- Lower half of an air duct in a floor robot. It links a filter box to a fan below it, and the fan to side vents.
- Datum: machine centre, y rearward; heights from the floor (mm).
- Fan: top face at 48, sealed by foam that needs 1.5 of room. Inlet Ø28 at (26, −38); outlet x 54 to 70, y −32 to −16.
- Filter outlet: x −45 to 55, from height 51 up; the duct ends at y = 59.2.
- Vents: left wall, y 48 to 77, inside radius 159.
- Wall of the filter box's bay, behind the exhaust: at the duct floor's height its face is at y = 60.6 out to x = 93, then at y = 73.6 out to x = 109.
- An upper half closes it for good, and needs locating.
- Chassis bosses, top at 26, for 2.6 mm screws: (−5, −14), (64, −62), (143, 39.5).
- A circuit board needs a screw post at (61, −81), top at 59.
- A floating brush housing stops against the underside.
- Blocked fan: 6 kPa over 63 cm² of intake, 38 N.
- 100,000 a year.

The fan's face sets the height: the plate's underside is at 49.5 mm, leaving the foam its 1.5 mm. One flat plate, 2 mm thick, makes the floor of both channels, so all height is left to the upper half. It is ABS, which moulds flat and welds well; a two-plate tool is enough, as everything points up or down.

Three hollow legs, 23.5 mm long, reach down to the bosses. The screws go in from above and sit on a 1.6 mm floor at each foot, so short screws do and the walls stay thin.

Both fan ports are plain holes in the plate. The post for the circuit board rises 7.5 mm from an arm of the same plate. Two pegs, 2.4 mm thick, locate the upper half for welding. They stand 59 mm apart, near the ends of the strip between the channels, so 0.1 mm of play round each lets the vent end, 107 mm away, swing by 0.4 mm (0.2 × 107 / 59), and 1.6 mm of its 2 mm wall still lands on the plate. Pegs 20 mm apart would let it swing by 1 mm, half the width of the wall to be welded.

The 38 N pulls the two halves together, so it loads the weld in compression. The long exhaust side has a rib 5 mm deep underneath, with rounded roots, against sagging.

The plate's rear edges under the exhaust are at y = 60 and 73.1, which leaves 0.6 and 0.5 mm to the wall of the filter box's bay. Half a millimetre further back they would have 0.1 mm of room and none, and the plate would touch. The upper half's designer is asked to bring its exhaust walls to the same two edges, and to put its holes over the pegs, at (48.5, −22) and (56.7, 36).

CAD program (FreeCAD, mm):

```python
"""Duct floor."""

import FreeCAD as App
import Part
from FreeCAD import Vector
from math import acos, atan2, cos, hypot, pi, radians, sin, tan

DRAFT = 0.7
RIB_COVE = 0.6
FAN_AT = (26, -38)
FAN_INLET_R = 14
FAN_OUTLET = (28, 44, 6, 22)
DUCT_Z = 49.5
DUCT_T = 2
DUCT_END_Y = 59.2
EXHAUST_END_R = 158.4
INTAKE = [(-45, 66), (-45, 48, 10), (6, 4, 20), (8, -56, 17), (44, -56, 17), (44, 10, 20), (55, 48, 10), (55, 66)]
EXHAUST = [(53, -33, 3), (71.5, -33, 3), (74, -17, 6), (90.5, -6, 10), (90.5, 48.6, 4), (165, 48.6), (165, 81), (112, 71.1), (95.6, 71.1, 3), (95.2, 58, 9), (63, 58, 12), (60, 0, 20), (53, -14, 8)]      # with its wall it clears the box's bay by 0.5
DUCT_LEGS, DUCT_LEG_Z, DUCT_PEGS = [(-5, -14), (64, -62), (143, 39.5)], 26, [(48.5, -22), (56.7, 36)]
BOARD_Z = 59
BOARD_SCREWS = [(-16, -112), (16, -112), (-44, -83), (61, -81)]


def plate(edges):
    """A plate as thick as the duct's floor, from its outline."""
    return Part.Face(Part.Wire(edges)).extrude(Vector(0, 0, DUCT_T))


def outline(points, wall=0):
    """A polygon, anticlockwise, grown by the wall; a third number rounds that corner."""
    bends = []
    for k, (x, y, *radius) in enumerate(points):
        corner = Vector(x, y, DUCT_Z)
        u = (corner - Vector(*points[k - 1][:2], DUCT_Z)).normalize()
        v = (Vector(*points[(k + 1) % len(points)][:2], DUCT_Z) - corner).normalize()
        corner = corner + Vector(u.y + v.y, -u.x - v.x, 0) * (wall / (1 + u.dot(v)))
        if radius:
            # the wall widens outside corners and tightens inside ones
            r = radius[0] + (wall if u.cross(v).z > 0 else -wall)
            half = u.getAngle(v) / 2
            reach = r * tan(half)
            middle = corner + (v - u).normalize() * (r / cos(half) - r)
            bends.append((corner - u * reach, middle, corner + v * reach))
        else:
            bends.append((corner,))
    edges = []
    for bend, following in zip(bends, bends[1:] + bends[:1]):
        if len(bend) == 3:
            edges.append(Part.Arc(*bend).toShape())
        edges.append(Part.LineSegment(bend[-1], following[0]).toShape())
    return plate(edges)


def disc(radius, places, start, end, draft=DRAFT):
    """Round posts that narrow by the draft from start toward end."""
    height = abs(end - start)
    way = Vector(0, 0, 1 if end > start else -1)
    if not draft:
        return [Part.makeCylinder(radius, height, Vector(x, y, start), way) for x, y in places]
    tip = radius - height * tan(radians(draft))
    return [Part.makeCone(radius, tip, height, Vector(x, y, start), way) for x, y in places]


def slab(x0, x1, y0, y1, radius=0):
    return outline([(x, y, radius)[:3 if radius else 2] for x, y in ((x0, y0), (x1, y0), (x1, y1), (x0, y1))])


def wrap(*circles):
    """A belt round circles (x, y, radius), anticlockwise."""
    leaves = [atan2(b[1] - a[1], b[0] - a[0]) - acos((a[2] - b[2]) / hypot(b[0] - a[0], b[1] - a[1])) for a, b in zip(circles, circles[1:] + circles[:1])]
    on = lambda c, angle: Vector(c[0] + c[2] * cos(angle), c[1] + c[2] * sin(angle), DUCT_Z)
    edges = []
    for k, circle in enumerate(circles):
        turn = (leaves[k] - leaves[k - 1]) % (2 * pi)
        edges.append(Part.Arc(on(circle, leaves[k - 1]), on(circle, leaves[k - 1] + turn / 2), on(circle, leaves[k])).toShape())
        edges.append(Part.LineSegment(on(circle, leaves[k]), on(circles[(k + 1) % len(circles)], leaves[k])).toShape())
    return plate(edges)


top, post = DUCT_Z + DUCT_T, BOARD_SCREWS[3]

part = outline(INTAKE, DUCT_T).multiFuse([
    outline(EXHAUST, DUCT_T),
    slab(40, 66, -30, 48),
    wrap((*DUCT_LEGS[0], 5.4), (20, -20, 10), (14, 14, 10)),
    wrap((*DUCT_LEGS[2], 5.4), (DUCT_LEGS[2][0], 54, 7)),
    wrap((*post, 4), (DUCT_LEGS[1][0] + 1, DUCT_LEGS[1][1], 5.6), (62, -28, 6), (36, -48, 6)),
]).removeSplitter()

# duct ends, drafted
lean = DUCT_T * tan(radians(DRAFT))
intake_end = Part.Face(Part.makePolygon([
    Vector(-60, DUCT_END_Y, DUCT_Z),
    Vector(-60, 170, DUCT_Z),
    Vector(-60, 170, top),
    Vector(-60, DUCT_END_Y - lean, top),
    Vector(-60, DUCT_END_Y, DUCT_Z),
])).extrude(Vector(120, 0, 0))
part = part.cut(intake_end)
part = part.common(disc(EXHAUST_END_R, [(0, 0)], DUCT_Z, top)[0]).removeSplitter()

# rib under the exhaust
lean = 5 * tan(radians(DRAFT))
rib = Part.makeWedge(65, 0, 52, 52 + lean, 65 + lean, 140, 5, 53.8, 53.8 - lean, 140 - lean)
rib = rib.rotated(Vector(0, 0, 0), Vector(1, 0, 0), -90).translated(Vector(0, 0, DUCT_Z))
part = part.fuse(rib).removeSplitter()
rib_foot = [
    e for e in part.Edges
    if abs(e.CenterOfMass.z - DUCT_Z) < 0.01
    and e.BoundBox.XMin > 64.9 and e.BoundBox.XMax < 140.1
    and e.BoundBox.YMin > 51.9 and e.BoundBox.YMax < 53.9
]
part = part.makeFillet(RIB_COVE, rib_foot)

part = part.fuse(disc(4.8, DUCT_LEGS, top, DUCT_LEG_Z)).removeSplitter()
part = part.cut(disc(3.25, DUCT_LEGS, top, DUCT_LEG_Z + 1.6))
part = part.fuse(disc(2.8, [post], top, BOARD_Z)).removeSplitter()
part = part.fuse(disc(1.2, DUCT_PEGS, top, top + 2.5, 0)).removeSplitter()      # pegs that locate the cover

fan_inlet = disc(FAN_INLET_R, [FAN_AT], DUCT_Z, top, 0)
fan_outlet = slab(*FAN_OUTLET, 6).translated(Vector(*FAN_AT, 0))
part = part.cut(fan_inlet + [fan_outlet])

# screw holes in the legs, and a cored hole for a thread-forming screw in the post
part = part.cut(disc(1.45, DUCT_LEGS, DUCT_LEG_Z, DUCT_LEG_Z + 2, 0))
part = part.cut(disc(round(0.4 * 2.6, 2), [post], BOARD_Z, top, 0.55))

result = part.removeSplitter()
Part.show(result)
```
